- Rear cross-member of an open-front cassette for wafer frames. It joins two side plates and rests on a load port's rear pin.
- Positions in mm from the frames' centre; heights from the side rails' underside.
- Side plates: inner faces 370.4 apart. Each has two 4.5 holes, 66 and 122 behind centre, 7 high. Their ribs and the rear stops overhang the ends from 19 up.
- Port pin: on the centreline, 120 behind. It needs a 90° vee running fore and aft, apex 13.7 high. The port's deck lies 0.8 below the rails.
- Stage stop bar, carried underneath: 350 × 8, front face 58 behind, top face 14.5 high, with 3.4 holes 55 and 165 either side, 62 behind.
- Full cassette: 132 N at centre; front pins 80 ahead. Docked, the rails must stay off the port; on a table this part must stay clear.
- Cleanroom, 10 to 60 °C, DI water, no lubricant. 300 a year.

The vee sets the cassette's height on the port, so it is cut into a block that is one piece with the deck. An insert would add a joint that could shift. Milling 6063-T6 cuts length and vee in one set-up, and hard anodising resists the pin's rubbing.

The deck fills the 4.5 between stop bar and ribs. The pin carries 132 × 80/200 = 53 N at mid-span. Over 350, 72 wide and with the ends held square, FL³/192EI gives 0.3 of sag, inside the 0.8 available. Ends free to turn would give four times that, so the docked height needs a loaded test.

- The block is 38 wide, leaving 5.8 beside the vee at its foot. It runs from 90 to 130 behind centre, so the pin lands inside it.
- The end feet are 10 thick for M4 threads and stand 350.4 apart, which admits the bar.
- Feet and block stop 0.5 above the rails' underside, so they stay clear of a table.
- Four M3 threads in the deck hold the bar.

The part in FreeCAD (millimetres):

```python
"""Rear base: x across, y to the rear, z up from the rails' underside; y = 0 lies 94 behind the frames' centre."""

import FreeCAD as App
import Part
from FreeCAD import Vector

WIDTH = 394.4
WALL_T = 12
DECK_Z = 19
SPAN = WIDTH - 2 * WALL_T
REAR_BASE_Y, REAR_BASE_W, REAR_SCREW_PITCH = 94, 72, 56
FOOT_Z = 0.5
FOOT_W = 10
DECK_T = 4.5
DECK_CHAMFER = 0.8
BASE_SCREW_Z = 7
BAY_Z = DECK_Z - DECK_T
REAR_BLOCK_W, REAR_BLOCK_L = 38, 40
VEE_H = 14.5
PORT_Z = -0.8  # SEMI G77: docked, the rails stand up to 1 clear of the port's plane
BAR_W = 8
BAR_PITCH = 110
BAR_Y = REAR_BASE_Y - REAR_BASE_W / 2 + BAR_W / 2
BAR_XS = [(i - 1.5) * BAR_PITCH for i in range(4)]


def base(width, screw_pitch):
    """A deck on two end feet."""
    deck = Part.makeBox(SPAN, width, DECK_Z - FOOT_Z, Vector(-SPAN / 2, -width / 2, FOOT_Z))
    top_edges = [e for e in deck.Edges if e.CenterOfMass.z > DECK_Z - 0.01 and e.BoundBox.XLength > SPAN - 0.01]
    deck = deck.makeChamfer(DECK_CHAMFER, top_edges)
    bay_l = SPAN - 2 * FOOT_W
    cuts = [Part.makeBox(bay_l, width + 2, BAY_Z, Vector(-bay_l / 2, -width / 2 - 1, 0))]
    for s in (-1, 1):
        for t in (-1, 1):
            start = Vector(s * (SPAN / 2 + 1), t * screw_pitch / 2, BASE_SCREW_Z)
            cuts.append(Part.makeCylinder(4 / 2, FOOT_W + 2, start, Vector(-s, 0, 0)))
    return deck.cut(cuts)


# vee block
vee_top = PORT_Z + VEE_H
vee_x = vee_top - FOOT_Z
profile = [
    (-REAR_BLOCK_W / 2, FOOT_Z),
    (-vee_x, FOOT_Z),
    (0, vee_top),
    (vee_x, FOOT_Z),
    (REAR_BLOCK_W / 2, FOOT_Z),
    (REAR_BLOCK_W / 2, BAY_Z),
    (-REAR_BLOCK_W / 2, BAY_Z),
]
points = [Vector(x, REAR_BASE_W / 2, z) for x, z in profile]
block = Part.Face(Part.makePolygon(points + points[:1])).extrude(Vector(0, -REAR_BLOCK_L, 0))

deck = base(REAR_BASE_W, REAR_SCREW_PITCH).fuse(block).removeSplitter()
holes = [Part.makeCylinder(3 / 2, DECK_T + 2, Vector(x, BAR_Y - REAR_BASE_Y, BAY_Z - 1)) for x in BAR_XS]

result = deck.cut(holes)
Part.show(result)
```
